- The face at the end of a robot arm on which the user mounts and changes tools.
- Datum: tool axis; z = 0 is the face toward the arm's hub.
- Hub side: a flat face 40 mm across, with a pilot 19.96 × 1.5 mm; four M3 bolts on a 14 mm circle that reach 5.5 mm in; a 2.5 mm dowel on that circle, midway between two bolts.
- Tool side, fixed by existing tools: four M5 and two M3 threads on a 31.5 mm circle, an 8 mm pilot bore in the middle, and a 5 mm H7 pin hole on the circle, opposite the dowel. M5 screws enter 5 mm.
- Load: 20 N at the tool face, its centre up to 40 mm off the axis, and 1.7 N m of twist.
- Tools are changed often; splashes occur.
- 300 a year.

Short threads that are used again and again decide the material. The hub's M3 bolts find only 3.8 mm of thread behind the pilot recess, and the tool's M5 screws 5 mm. In aluminium these would wear out, so the flange is C45 steel, blackened. Blackening alone doesn't keep splashes from rusting it, so it is oiled, and again at each tool change.

It is 6 mm thick: the hub's bolts end 0.5 mm below the tool face, and every extra millimetre would push the load further out. A diameter of 43 mm leaves 3.25 mm of metal outside the M5 threads.

The part is turned from bar in two set-ups, then drilled, reamed and tapped on the mill; the reamed holes are those for pin and dowel. A recess 20 × 1.7 mm takes the hub's pilot. The 8 mm bore runs right through and centres the tool. Splashes that enter it would creep past the pilot's end and along the hub's bolts into the arm, so the 0.2 mm gap between pilot and recess is filled with liquid gasket when the flange is mounted. What this squeezes into the bore is wiped out before it sets, to keep the bore clear for the tool's pilot. The threads of these bolts are open to the tool face too, so the bolts are set in thread locker, which seals them. Recess and threads are degreased first, since neither holds on oily steel. All tool threads go through as well, which makes them easy to tap. Once the flange is mounted, the hub's face closes them from behind: they are cleaned from the tool side, and a screw that enters more than 6 mm would press on the hub instead of clamping the tool.

The part in build123d (millimetres):

```python
"""Tool flange. z = 0 is the face on the hub; tools sit on the face below."""

import math
from types import SimpleNamespace as Sizes
from build123d import *

PITCH = {2.5: 0.45, 3: 0.5, 4: 0.7, 5: 0.8, 6: 1}
CORE = {2.5: 2.05, 3: 2.5, 4: 3.3, 5: 4.2}
RUN_OUT = 2  # pitches of drilled hole below a blind thread
LEAD_IN = 0.4
PILOT_DEEP = 1.7  # leaves 0.2 past the end of the hub's pilot, filled with liquid gasket
SMALL_MAGNET = Sizes(bore=20, outside=34.5, pairs=32, chip=13.5, grams=6)
SMALL = Sizes(name="Small", bearing="CRBH208 A UU", grams=40, bore=20, outside=36, width=8, inner_seat=23.5, outer_seat=30.5, lip=2, way=7, liner=0, wall=6,
              bolt=3, bolts=4, bolt_long=25, circle=14, dish=21, dowel=2.5, dowel_long=24, magnet=SMALL_MAGNET,
              ring_bore=31, ring=41, ring_screw=2.5, ring_circle=41, ring_angles=(20, 57, 123, 168))
FLANGE_D, FLANGE_THICK_TOOL, FLANGE_CIRCLE, FLANGE_BORE = 43, 6, 31.5, 8
FLANGE_PIN = 5
PIN_PLACE = (FLANGE_CIRCLE / 2, 0)


def on_circle(diameter, count, start=0):
    return [(diameter / 2 * math.cos(a), diameter / 2 * math.sin(a)) for a in (math.radians(start + 360 * k / count) for k in range(count))]


def bolt_places(joint):
    return on_circle(joint.circle, joint.bolts, 180 / joint.bolts)


def dowel_place(joint):
    return -joint.circle / 2, 0


def half_section(*points):
    """The outline of a turned piece, as (radius, z)."""
    with BuildSketch(Plane.XZ) as section:
        Polygon(*points, align=None)
    return section.sketch


def tapped(places, size, deep, through=False):
    with Locations(*places):
        Hole(size / 2, deep)
        if not through:
            Hole(CORE[size] / 2, deep + RUN_OUT * PITCH[size])


def drilled(places, diameter, deep):
    with Locations(*places):
        Hole(diameter / 2, deep)


def seat(places, diameter, deep):
    """A bore with a lead-in."""
    with Locations(*places):
        Hole(diameter / 2, deep)
        Cone(diameter / 2, diameter / 2 + LEAD_IN, LEAD_IN, align=(Align.CENTER, Align.CENTER, Align.MAX), mode=Mode.SUBTRACT)


def from_top(places, z):
    return [Pos(x, y, z) for x, y in places]


def hub_holes(face, joint):
    """A recess for the hub's pilot, and the middle bore, bolt threads and dowel hole, which all go right through."""
    seat([face], joint.bore, PILOT_DEEP)
    drilled([face], FLANGE_BORE if joint is SMALL else joint.way, joint.wall + 0.1)
    tapped([face * Pos(x, y) for x, y in bolt_places(joint)], joint.bolt, joint.wall + RUN_OUT * PITCH[joint.bolt], through=True)
    drilled([face * Pos(*dowel_place(joint))], joint.dowel, joint.wall + 0.1)


r, c, low = FLANGE_D / 2, LEAD_IN, -FLANGE_THICK_TOOL
section = half_section((0, low), (r - c, low), (r, low + c), (r, -c), (r - c, 0), (0, 0))
with BuildPart() as flange:
    revolve(section, Axis.Z)
    hub_holes(Pos(0, 0, 0), SMALL)
    tapped(from_top(on_circle(FLANGE_CIRCLE, 4, 45), 0), 5, FLANGE_THICK_TOOL, through=True)
    tapped(from_top(on_circle(FLANGE_CIRCLE, 2, 90), 0), 3, FLANGE_THICK_TOOL, through=True)
    drilled(from_top([PIN_PLACE], 0), FLANGE_PIN, FLANGE_THICK_TOOL)

result = flange.part
```
